Design the back of a spring phone clamp, with its fixed jaw and its hold on the arm's ball. Datum: middle of the clamp's face, x along it, y rearward, in mm. The 17 mm ball, centred at y 21.5, must snap in from behind. A hand nut then locks it: 20 degree cone, lugs for pitch 2, 21.3 across their tips. A sliding jaw's tongue, 27.6 wide, runs along x between y 2.15 and 10 and ends at x 23.2 when shut. After 29 of travel its two stop faces, at z ±4.7 to ±12.3, arrive at x -8.2 with 100 N. A 3 mm rod at y 6.8 ends in a nut to the right of the tongue and pulls left with 12 N. A 1.4 thick face plate is screwed on from behind at x ±10.5, z ±16.9. The fixed rubber pad grips at x 30.5 and reaches y -17. Yearly: 50,000.

Trough, jaw and ball socket in one moulding need no joints between them. PC-ABS suits the snap fit and rough handling.

Six fingers, parted by 1.8 mm slits, form the socket. Their lips measure 16 mm, so the ball spreads each by 0.5 mm. A finger is about 2 mm thick and 11.6 mm long: 1.5 × 2 × 0.5 / 11.6² = 1.1% strain, up to 1.7% where the thread thickens it; its curved section adds to that. The outside carries 3.5 turns of coarse thread and a 20 degree taper for the nut.

The trough is 28 mm wide with a 1.6 mm back. Two pegs, 3.2 mm thick and 5.6 mm wide, stop the jaw. At 50 N each, mid-height, they bend at about 14 MPa; at the tip, 27 MPa. A 1.8 mm bulkhead with a slot takes the rod, and a pocket behind it holds its nut from turning. The back is arched, 11.8 mm deep in the middle. Slides form the collet's thread.

The model, in FreeCAD:

```python
"""Clamp housing. The clamp's back, with the fixed jaw and the ball's cup. Origin: the middle of the clamp's face."""

import math
import FreeCAD as App
import Part
from FreeCAD import Vector

DRAFT = 0.6  # least draft of moulded faces
WALL = 1.7  # shell wall
CLAMP_HALF, CLAMP_H = 30.7, 32
BULGE_H, BULGE_X = 40, (19.1, 12.9)
CLAMP_DEPTH, CLAMP_EDGE_DEPTH = 11.8, 8.4  # the back is an arc through these
RECESS_X, RECESS_WALL = 13.5, 1.2  # the bulge's four flanks are hollow, between face plate and back
PLATE_T = 1.4
JAW_IN, JAW_OUT = 34.1, 38.7  # inner and outer face at the root
JAW_TIP = (34.7, 37.4)
JAW_REACH, JAW_CORNER = 18.5, 8
JAW_H = (32.3, 30.4)  # root, tip
RAIL_X = 33  # the two rails beside the pad
RIDGE_Y, RIDGE_H, RIDGE_L = -2.8, 2.4, 31
PAD_H = 27.6
SPRING_Y = 6.8
SMALL_SCREW = (1.7, 4.5)
BALL_D = 17
BALL_Y = 21.5  # behind the clamp's face
CUP_D, CUP_RIM = 21, 3.9  # a collet, whose fingers reach past the ball's equator
FINGERS, SLIT_W, SLIT_Z = 6, 1.8, -8.5
LIP_D, SEAT_D, SEAT_BORE = 16, 14.4, 10.8  # the fingers' lips snap over the ball, and wedge it into the seat
CONE_ANGLE = 20
CUP_PITCH, CUP_TURNS, CUP_THREAD_Z = 2, 3.5, -7.9  # a coarse moulded thread, and where it starts
TOOTH_H = 1
TOOTH_TIP = 0.4
TOOTH_FLANK = 30
CLAMP_WALL = 1.6
TROUGH_H = 28
CLAMP_SCREWS = [(x, z) for x in (-10.5, 10.5) for z in (-16.9, 16.9)]
CLAMP_POST_D, CLAMP_POST_Y, CLAMP_SCREW_Y = 3.7, 5.1, 6.1
JAW_TRAVEL, STOP_T = 29, 3.2
BULKHEAD_X = (23.6, 25.4)
STOP_FACE = 20.8
BAY_FLOOR_Y, SIDE_BAY = 3.65, (4.7, 12.3)
TENON_X, TENON_Y, TENON_H = 36.4, (-3, -12.5), 20  # the pad is glued to the jaw, and its tenon takes the phone's drag

ORIGIN, Y_AXIS, Z_AXIS = Vector(0, 0, 0), Vector(0, 1, 0), Vector(0, 0, 1)


def tan(degrees):
    return math.tan(math.radians(degrees))


def peg(d, x, z, y0, y1, draft=DRAFT):
    """A round post or cored hole, d across at y0, that narrows toward y1."""
    if draft:
        return Part.makeCone(d / 2, d / 2 - (y1 - y0) * tan(draft), y1 - y0, Vector(x, y0, z), Y_AXIS)
    return Part.makeCylinder(d / 2, y1 - y0, Vector(x, y0, z), Y_AXIS)


def level(z):
    """The plane of x and y at z."""
    return lambda u, v: Vector(u, v, z)


def across(y):
    """The plane of x and z at y."""
    return lambda u, v: Vector(u, y, v)


def endwise(x):
    """The plane of y and z at x."""
    return lambda u, v: Vector(x, u, v)


def with_neighbours(corners):
    """Each corner as a point, between the points before and after it, and its radius if it has one."""
    points = [Vector(c[0], c[1], 0) for c in corners]
    return zip([points[-1], *points[:-1]], points, [*points[1:], points[0]], [c[2:] for c in corners])


def rounded(corners, plane):
    """A face through corners (u, v) or (u, v, radius)."""
    stops = []
    for before, point, after, radius in with_neighbours(corners):
        if radius:
            a, b = (before - point).normalize(), (after - point).normalize()
            half_angle = a.getAngle(b) / 2
            reach = radius[0] / math.tan(half_angle)
            middle = (a + b).normalize() * (radius[0] / math.sin(half_angle) - radius[0])
            stops.append([plane(p.x, p.y) for p in (point + a * reach, point + middle, point + b * reach)])
        else:
            stops.append([plane(point.x, point.y)])
    edges = []
    for stop, following in zip(stops, [*stops[1:], stops[0]]):
        if len(stop) == 3:
            edges.append(Part.Arc(*stop).toShape())
        edges.append(Part.LineSegment(stop[-1], following[0]).toShape())
    return Part.Face(Part.Wire(edges))


def shrunk(corners, distance):
    """The corners of an outline that runs inside this one; only convex corners may be rounded."""
    turn = sum(a[0] * b[1] - a[1] * b[0] for a, b in zip(corners, [*corners[1:], corners[0]]))
    inward = distance if turn > 0 else -distance
    result = []
    for before, point, after, radius in with_neighbours(corners):
        a, b = (point - before).normalize(), (after - point).normalize()
        shift = (a + b) * (inward / (1 + a.dot(b)))
        result.append((point.x - shift.y, point.y + shift.x, *[r - distance for r in radius]))
    return result


def drafted(corners, plane, start, end, draft=DRAFT):
    """A block from one level of a plane to another, that narrows toward the end."""
    far = shrunk(corners, abs(end - start) * tan(draft))
    return Part.makeLoft([rounded(corners, plane(start)).OuterWire, rounded(far, plane(end)).OuterWire], True, True)


def both_sides(corners):
    """The corners for u > 0, followed by their mirror images."""
    return [*corners, *[(-c[0], *c[1:]) for c in corners[::-1]]]


def above_and_below(corners):
    """The corners for v > 0, followed by their mirror images."""
    return [*corners, *[(c[0], -c[1], *c[2:]) for c in corners[::-1]]]


def oblong(us, vs, radius=0):
    """The corners of a rectangle between two limits each way."""
    return [(u, v, radius) if radius else (u, v) for u, v in ((us[0], vs[0]), (us[1], vs[0]), (us[1], vs[1]), (us[0], vs[1]))]


def clamp_back(inset=0, bulge=False):
    """The clamp's section in y and z, out to its arched back; behind the bulge the back runs on flat."""
    sag = CLAMP_DEPTH - CLAMP_EDGE_DEPTH
    radius = ((CLAMP_H / 2) ** 2 + sag ** 2) / (2 * sag)
    back = Part.makeCylinder(radius - inset, 100, Vector(-50, CLAMP_DEPTH - radius, 0), Vector(1, 0, 0))
    if bulge:
        depth = CLAMP_EDGE_DEPTH - inset
        back = back.fuse(Part.makeBox(100, 2 * depth, 2 * BULGE_H, Vector(-50, -depth, -BULGE_H)))
    return back


def clamp_outline(left, right):
    """The clamp's face, with the bulge in its middle."""
    shoulder, crest = BULGE_X
    bulge = both_sides([(shoulder, CLAMP_H / 2), (crest, BULGE_H / 2, 7)])
    return above_and_below([(right, CLAMP_H / 2), *bulge, (left, CLAMP_H / 2)])


def jaw_side():
    """A jaw seen from the end of the clamp."""
    half_root, half_tip = JAW_H[0] / 2, JAW_H[1] / 2
    upper = [(CLAMP_DEPTH + 1, half_root - (CLAMP_DEPTH + 1) * tan(DRAFT)), (0, half_root, 80), (-JAW_REACH, half_tip, JAW_CORNER)]
    return rounded(above_and_below(upper), endwise(0))


def jaw_skin():
    """The right jaw with its base, rails and finger ridge; the left one is the same, turned over."""
    rear = CLAMP_DEPTH + 1
    points = [Vector(x, y, -CLAMP_H) for x, y in (
        (JAW_TIP[1], -JAW_REACH - 1), (RAIL_X + 0.4, -JAW_REACH - 1), (RAIL_X, 0), (CLAMP_HALF, 0),
        (CLAMP_HALF + rear * tan(DRAFT), rear), (JAW_OUT - 0.2, rear))]
    arc = Part.Arc(points[-1], Vector(JAW_OUT, 0, -CLAMP_H), points[0]).toShape()
    jaw = Part.Face(Part.Wire([*Part.makePolygon(points).Edges, arc])).extrude(Vector(0, 0, 2 * CLAMP_H))
    jaw = jaw.common(jaw_side().extrude(Vector(50, 0, 0)))
    jaw = jaw.common(clamp_back()).Solids[0]
    outer = max(jaw.Faces, key=lambda f: f.CenterOfMass.x)
    jaw = jaw.makeFillet(1.2, [e for e in outer.Edges if e.CenterOfMass.y < CLAMP_EDGE_DEPTH])
    seat = rounded([(JAW_IN, 0), (JAW_TIP[0], -JAW_REACH - 1), (RAIL_X - 1, -JAW_REACH - 1), (RAIL_X - 1, 0)], level(-CLAMP_H))
    pad = rounded(above_and_below([(0, PAD_H / 2 + 0.1), (-JAW_REACH - 1, PAD_H / 2 + 0.3)]), endwise(0))
    jaw = jaw.cut(seat.extrude(Vector(0, 0, 2 * CLAMP_H)).common(pad.extrude(Vector(50, 0, 0))))
    crest = JAW_OUT + RIDGE_H
    sweep_r = ((RIDGE_L / 2) ** 2 + RIDGE_H ** 2) / (2 * RIDGE_H)
    ridge = rounded([(crest - 3.2, RIDGE_Y + 1.8), (crest + 0.7, RIDGE_Y, 0.5), (crest - 2, RIDGE_Y - 1.3, 2), (crest - 3.2, RIDGE_Y - 3.4)], level(0))
    hub, span = Vector(crest - sweep_r, 0, 0), math.degrees(math.asin((RIDGE_L / 2 - 0.8) / sweep_r))
    jaw = jaw.fuse(ridge.rotated(hub, Y_AXIS, -span).revolve(hub, Y_AXIS, 2 * span)).removeSplitter()
    tenon = rounded(oblong(TENON_Y, (-TENON_H / 2, TENON_H / 2), 1.5), endwise(RAIL_X))
    jaw = jaw.cut(tenon.extrude(Vector(TENON_X - RAIL_X, 0, 0)))  # takes the pad
    for cell in ((5.7, 13.8), (-13.8, -5.7)):  # the base is cored from behind
        jaw = jaw.cut(drafted(oblong((CLAMP_HALF + 1.7, JAW_OUT - 1.8), cell, 1), across, rear, WALL))
    return jaw


def thread_stretch(tip_r, root_r, z, start, span):
    """A stretch of the cup's right-hand thread; z is its height where the thread starts."""
    half_root = TOOTH_TIP / 2 + abs(root_r - tip_r) * tan(TOOTH_FLANK)
    z += CUP_PITCH * start / 360
    tooth = rounded([(root_r, -half_root), (tip_r, -TOOTH_TIP / 2), (tip_r, TOOTH_TIP / 2), (root_r, half_root)], across(0))
    helix = Part.makeHelix(CUP_PITCH, CUP_PITCH * span / 360, tip_r)
    stretch = Part.Wire(helix.Edges).makePipeShell([tooth.OuterWire], True, True)
    stretch.rotate(ORIGIN, Z_AXIS, 90 + start)
    stretch.translate(Vector(0, 0, z))
    return stretch


SLITS = range(30, 390, 360 // FINGERS)


def cone_r(z):
    """The outside of the collet's fingers, beyond the ball's equator."""
    return CUP_D / 2 - z * tan(CONE_ANGLE)


def cored(xs, zs, inset, y, radius=0):
    """A drafted pocket from the clamp's front, at y, back to an arc that follows its back."""
    return drafted(oblong(xs, zs, radius), across, y, CLAMP_DEPTH).common(clamp_back(inset, bulge=True))


def slit(angle):
    """The gap between two fingers of the collet."""
    gap = oblong((SEAT_BORE / 2 - 1, CUP_D / 2 + TOOTH_H + 0.5), (-SLIT_W / 2, SLIT_W / 2))
    return drafted(gap, level, SLIT_Z, CUP_RIM + 1, -DRAFT).rotated(ORIGIN, Z_AXIS, angle)


def turned(section):
    """A section in x and z, revolved about z; the seam lies in a slit."""
    return section.rotated(ORIGIN, Z_AXIS, SLITS[0]).revolve(ORIGIN, Z_AXIS, 360)


def finger_windows():
    """The room between the ball's seat and each finger, open to the front: through it the mould forms the finger's lip."""
    front = CLAMP_DEPTH - BALL_Y - 4
    lean = -front * tan(DRAFT)
    windows = turned(rounded([(SEAT_D / 2 - lean, front), (BALL_D / 2 + 0.03 + lean, front), (BALL_D / 2 + 0.03, 0), (SEAT_D / 2, 0)], across(0)))
    for angle in SLITS:  # webs that carry the seat
        web = drafted(oblong((0.5, CUP_D / 2), (-SLIT_W / 2, SLIT_W / 2)), level, SLIT_Z, front)
        windows = windows.cut(web.rotated(ORIGIN, Z_AXIS, angle))
    return windows


def collet():
    """The ball's seat in its ring of sprung fingers. Origin: the ball's centre."""
    floor = CLAMP_DEPTH - BALL_Y
    section = rounded([(0, floor - 2.5), (CUP_D / 2, floor - 2.5), (CUP_D / 2, 0), (cone_r(CUP_RIM), CUP_RIM), (LIP_D / 2 + 0.15, CUP_RIM), (LIP_D / 2, CUP_RIM - 0.8),
                       (LIP_D / 2, 0), (SEAT_BORE / 2 + 0.2, 0), (SEAT_BORE / 2, floor + 0.05), (0, floor + 0.05)], across(0))
    cup = turned(section)
    for start in range(0, round(360 * CUP_TURNS), 180):
        cup = cup.fuse(thread_stretch(CUP_D / 2 + TOOTH_H, CUP_D / 2 - 0.1, CUP_THREAD_Z, start, 180))
    cup = cup.cut(Part.makeSphere(BALL_D / 2).rotated(ORIGIN, Z_AXIS, SLITS[0]))
    for angle in SLITS:
        cup = cup.cut(slit(angle))
    return cup


half = TROUGH_H / 2
nut_end = BULKHEAD_X[1] + 4.2
housing = drafted(clamp_outline(-CLAMP_HALF, CLAMP_HALF + 1), across, PLATE_T, CLAMP_DEPTH + 0.2)
housing = housing.common(clamp_back(bulge=True))
for x, z in ((1, 1), (1, -1), (-1, 1), (-1, -1)):
    recess = oblong((x * RECESS_X, x * CLAMP_HALF), (z * (CLAMP_H / 2 + 0.05), z * BULGE_H))
    housing = housing.cut(drafted(recess, across, PLATE_T, CLAMP_EDGE_DEPTH - RECESS_WALL))
housing = housing.fuse(jaw_skin()).removeSplitter()
cell = oblong((CLAMP_HALF + 1.7, JAW_OUT - 1.8), (-4.2, 4.2), 1)  # its size at CLAMP_DEPTH
housing = housing.cut(drafted(shrunk(cell, -tan(DRAFT)), across, CLAMP_DEPTH + 1, WALL))

# collet with the thread for the ball nut
rearward = App.Placement(Vector(0, BALL_Y, 0), App.Rotation(Vector(1, 0, 0), -90)).toMatrix()
housing = housing.fuse(collet().transformed(rearward))
housing = housing.cut(finger_windows().transformed(rearward))

# way for the tongue, with two pegs that end its travel
housing = housing.cut(cored((-CLAMP_HALF - 2, BULKHEAD_X[0]), (-half, half), CLAMP_WALL, PLATE_T))
stop_x = STOP_FACE - JAW_TRAVEL + 0.03
for side in (-1, 1):
    stop = drafted(oblong((stop_x - STOP_T, stop_x), (side * (SIDE_BAY[0] + 1), side * (SIDE_BAY[1] - 1))), across, 10, BAY_FLOOR_Y + 0.4)
    housing = housing.fuse(stop.common(clamp_back(0.5, bulge=True)))
    housing = housing.cut(cored((BULKHEAD_X[1], nut_end), (side * 4.4, side * half), CLAMP_WALL, PLATE_T, 1))
    housing = housing.cut(cored((-7.2, 7.2), (side * (half + 1.5), side * (BULGE_H / 2 - 1.5)), CLAMP_WALL, PLATE_T, 1))

# pocket for the rod's nut and slot for the rod
housing = housing.cut(cored((BULKHEAD_X[1] - 0.06, nut_end), (-2.9, 2.9), CLAMP_WALL, PLATE_T))
housing = housing.cut(drafted(oblong((BULKHEAD_X[0] - 1, CLAMP_HALF), (-1.7, 1.7)), across, PLATE_T, SPRING_Y + 1.6))

for x, z in CLAMP_SCREWS:
    housing = housing.cut(peg(CLAMP_POST_D + 0.25, x, z, PLATE_T, CLAMP_POST_Y))
    housing = housing.cut(peg(SMALL_SCREW[0] + 0.2, x, z, CLAMP_POST_Y, CLAMP_SCREW_Y, 0))
    housing = housing.cut(peg(2.1 * SMALL_SCREW[0], x, z, CLAMP_SCREW_Y, CLAMP_DEPTH, 0))

result = housing.removeSplitter()
Part.show(result)
```
